- Closes the left end of an outdoor control box and carries its fan and charging socket.
- Datum: the box's lower front corner, with x to the rear and z up.
- The box's front wall and floor start at the datum. Its rear wall's outer face is at x 182.
- A removable 2 mm hood lies on the upper edge. Its outer face is level at z 262 back to x 81, then slopes down to x 182, z 170.
- Under the slope, the rear wall's top bends forward into a 26 mm ledge against the hood. From there to the front wall, a 2 mm steel ledge, 18 mm wide, is welded inside this plate, 2 mm under the hood. Its foam tape seals the hood.
- Ahead of the front wall lies the frame's rail, with its top at z 125.
- The track runs 5 mm outside this plate, up to z 185. Its rear run slopes down past the plate's lower front corner and reaches back to x 33 at z 0. Cables leave the front wall through a gland at z 190, with its centre 36 mm inside the plate.
- Fan: 80 mm square with a 76 mm air passage, centre at x 100, z 114, four M4 screws on a 71.5 mm square. A filter goes outside.
- Socket: 21.6 mm barrel at x 82, z 204, with M4 screws 20 mm to each side.
- Load: a hand pushing a plug, about 100 N.
- 300 a year, in rain and salt.

Everything here lies in one plane, so a flat plate does the job. It is laser-cut from 2 mm S235, which puts the outline and all the openings in one cut, and welded to the front wall, floor, rear wall and sealing ledge.

The upper edge runs 2 mm inside the hood's outer face, so the hood rests on it over the whole length. The plate also has a wing that reaches 72 mm forward of the front wall, 2 mm above the rail. It screens the cable gland from the track.

The air opening is 74 mm, just inside the fan's 76 mm passage, so it costs little flow and leaves metal for the four 4.5 mm screw holes. The socket has a 22.3 mm hole with a 4.5 mm hole at each side. It sits 90 mm above the fan's centre, clear of the filter.

The cut edges are tumbled before welding, which helps the powder coat to cover them against salt.

CAD program (FreeCAD, mm):

```python
"""Left box end, about its fan's centre: x to the rear, y up, z outward.
The constants count from the machine's origin, 368 ahead of the brief's datum and 208 below it."""

import FreeCAD as App
import Part
from FreeCAD import Vector

SIDES = (-1, 1)  # left, right
CLEAR = {3: 3.4, 4: 4.5, 5: 5.5, 6: 6.6, 8: 9, 10: 11}  # clearance holes
TAIL_X = 368
RAIL_Z = 333
BOX_T = 2
BOX_LOW, BOX_TOP, BOX_TOP_X, BOX_REAR, BOX_KNEE = 208, 470, 449, 550, 378
DEVICE_HOLE = 22.3
FAN_AT = (468, 322)
FAN_HOLES = 71.5
FAN_W = 80
SOCKET_AT = (450, 412)
SOCKET_SCREWS = ((-20, 0), (20, 0))


def square(pitch, x=0, y=0):
    return [(x + i * pitch / 2, y + k * pitch / 2) for i in SIDES for k in SIDES]


def holes(diameter, points):
    return [Part.makeCylinder(diameter / 2, 2 * BOX_T, Vector(x, y, -BOX_T)) for x, y in points]


KNEE = Vector(BOX_REAR, BOX_KNEE, 0)
BEVEL = (Vector(BOX_TOP_X, BOX_TOP, 0) - KNEE).normalize()
BACK_KNEE = (BOX_REAR, BOX_KNEE + BOX_T / BEVEL.x, 2 * BOX_T)


def box_end():
    """An end of the control box about its fan; a third number rounds that corner."""
    top = BOX_TOP - BOX_T
    ridge = (BOX_REAR + (top - BACK_KNEE[1]) * BEVEL.x / BEVEL.y, top, BOX_T)
    outline = [
        (BOX_REAR, BOX_LOW, 0),
        BACK_KNEE,
        ridge,
        (TAIL_X - BOX_T, top, 4),
        (296, 362, 8),
        (296, RAIL_Z + 2, 0),
        (TAIL_X + 1, RAIL_Z + 2, 0),
        (TAIL_X + 1, BOX_LOW, 0),
    ]
    corners = [Vector(x - FAN_AT[0], y - FAN_AT[1], 0) for x, y, _ in outline]
    low = [corner - Vector(0, 0, BOX_T / 2) for corner in corners]
    plate = Part.Face(Part.makePolygon(low + low[:1])).extrude(Vector(0, 0, BOX_T))
    for corner, (_, _, radius) in zip(corners, outline):
        if radius:
            edges = [e for e in plate.Edges if e.CenterOfMass.distanceToPoint(corner) < 1e-3]
            plate = plate.makeFillet(radius, edges)
    return plate.cut(Part.makeCompound(holes(CLEAR[4], square(FAN_HOLES))))


def make_left_box_end():
    x, y = SOCKET_AT[0] - FAN_AT[0], SOCKET_AT[1] - FAN_AT[1]
    cutters = holes(FAN_W - 6, [(0, 0)])
    cutters += holes(DEVICE_HOLE, [(x, y)])
    cutters += holes(CLEAR[4], [(x + dx, y + dy) for dx, dy in SOCKET_SCREWS])
    return box_end().cut(Part.makeCompound(cutters))


result = make_left_box_end()
Part.show(result)
```
